- Presses on the plastic piston inside a sealant cartridge.
- Datum: the shoulder of the plunger rod, on its axis; distances run forward.
- Rod: 6 mm hexagon, narrowing by a 90° cone to an M5 thread that ends at 8.2 mm. The disc must centre on the cone and is held by a nut, 4.7 mm high and 9.2 mm across corners.
- Cartridge bore: 46 mm; leave at least 1 mm all round. Neither nut nor thread may touch the piston.
- With no cartridge in, the disc stops against the front cup's floor, which has a 36 mm hole.
- Drawn back, it stops against a guide 12.5 mm across, round the rod.
- 1000 N of thrust at overload.
- Sealant, damp and solvent.
- Make 300,000 a year.

A flat washer would put the nut and thread into the piston, so the disc is dished. Its floor sits on the rod and its rim stands 8.5 mm ahead of the shoulder, 0.3 mm beyond the thread's end.

The outside is 40 mm: 3 mm clear all round in the bore, yet wider than the cup's 36 mm hole. The rim's flat ring, about 34 to 40 mm across, spreads 1000 N over some 360 mm², or 2.8 MPa on the plastic.

S355 sheet, 2 mm thick, leaves depth for a 90° countersink, 7 mm wide, behind the 5.1 mm hole. It centres the disc on the rod's cone. The hexagon's shoulder offers 10.7 mm² there, so the seat carries 1000 / 10.7 = 93 MPa.

The disc is blanked, dished with sloping walls and 3 mm inside radii that the sheet follows easily, then trimmed, sized and countersunk. Zinc plating resists damp and wiping.

The part in CadQuery (millimetres):

```python
"""Plunger disc. z runs back from the rim's front; the rod's shoulder lies at z = 8.5."""

from math import atan2, tan
import cadquery as cq

SEAT_D = 7  # the rod's hexagon starts with a 90 degree cone, which seats the disc
DISC_D, DISC_T, DISC_DEPTH, DISC_HOLE = 40, 2, 6.5, 5.1  # enters the cartridge's 46 bore
DISH_FLOOR_D, DISH_MOUTH_D, DISH_R = 15, 30, 3


def outline(corners):
    """A sketch through corners (x, y) or (x, y, radius)."""
    points = [c[:2] for c in corners]
    sketch = cq.Sketch().polygon(points + points[:1])
    for x, y, radius in (c for c in corners if len(c) == 3):
        sketch = sketch.reset().vertices(cq.selectors.NearestToPointSelector((x, y, 0))).fillet(radius)
    return sketch.reset()


def dish_face(behind, radius):
    """The disc's front (behind 0) or back (behind DISC_T) from the axis outward; the rim's front is z = 0."""
    shift = behind * tan(atan2(DISC_DEPTH, (DISH_MOUTH_D - DISH_FLOOR_D) / 2) / 2)
    return [
        (0, DISC_DEPTH + behind),
        (DISH_FLOOR_D / 2 + shift, DISC_DEPTH + behind, DISH_R + behind),
        (DISH_MOUTH_D / 2 + shift, behind, DISH_R + DISC_T - behind),
        (radius, behind),
    ]


disc = (
    cq.Workplane("XZ")
    .placeSketch(outline(dish_face(0, DISC_D / 2) + dish_face(DISC_T, DISC_D / 2)[::-1]))
    .revolve(360, (0, 0, 0), (0, 1, 0))
    .faces(">Z")
    .workplane(origin=(0, 0, 0))
    .cskHole(DISC_HOLE, SEAT_D, 90)
)

result = disc
```
